Warm air from a freezer's 254 mm condenser fan leaves the machine deck through its rear hatch, which needs a removable cover that lets the air out and keeps fingers, 12 mm thick, away from tubes and wiring. Measured from the hatch's centre, the opening reaches 370 mm to each side and 140 mm up and down, the flat wall round it is free to 470 mm sideways and 175 mm up and down, and 4.2 mm tapping screws enter the wall at ±385 mm across and ±120 mm up. The cover bears only its own weight, stands in a dusty 32 °C room and comes off for service; 3,000 are needed a year.

Air and fingers set the slot pattern. There are 144 upright slots, 8 mm wide and 50 mm long, so a 12 mm finger cannot enter. Each opens 386 mm², together 55,600 mm², which is more than the 50,700 mm² circle of the fan. Webs of 12 mm between slots and 10 mm between rows hold the sheet together. The slotted field is 708 × 230 mm, so all of it lies over the opening.

The cover is a flat 800 × 320 mm sheet. That overlaps the hatch by 30 mm at the ends and 20 mm above and below, with the screws in the end laps. Their 5.5 mm holes leave 0.65 mm of play round a 4.2 mm screw, which takes up error between two large sheets.

I use 1.2 mm DC01 steel, turret-punched and powder-coated. It weighs about 1.9 kg, or 5 N a screw, so no folded edge is needed. Cut edges are broken 0.2 mm, because the cover is handled at every service.

The part in CadQuery (millimetres):

```python
"""Rear cover."""

import cadquery as cq

EDGE_BREAK = 0.2  # on the panels' cut edges that a hand meets
COVER_T = 1.2
COVER = (800, 320)


def corners(x, y):
    return [(i * x, j * y) for i in (-1, 1) for j in (-1, 1)]


COVER_SCREWS = corners(385, 120)

vents = (36, 4)

result = (
    cq.Workplane("XY")
    .box(*COVER, COVER_T, centered=(True, True, False))
    .rarray(20, 60, *vents)
    .slot2D(50, 8, 90)
    .cutBlind(COVER_T)
    .pushPoints(COVER_SCREWS)
    .circle(5.5 / 2)
    .cutBlind(COVER_T)
    .faces("|Z")
    .edges()
    .chamfer(EDGE_BREAK)
)
```
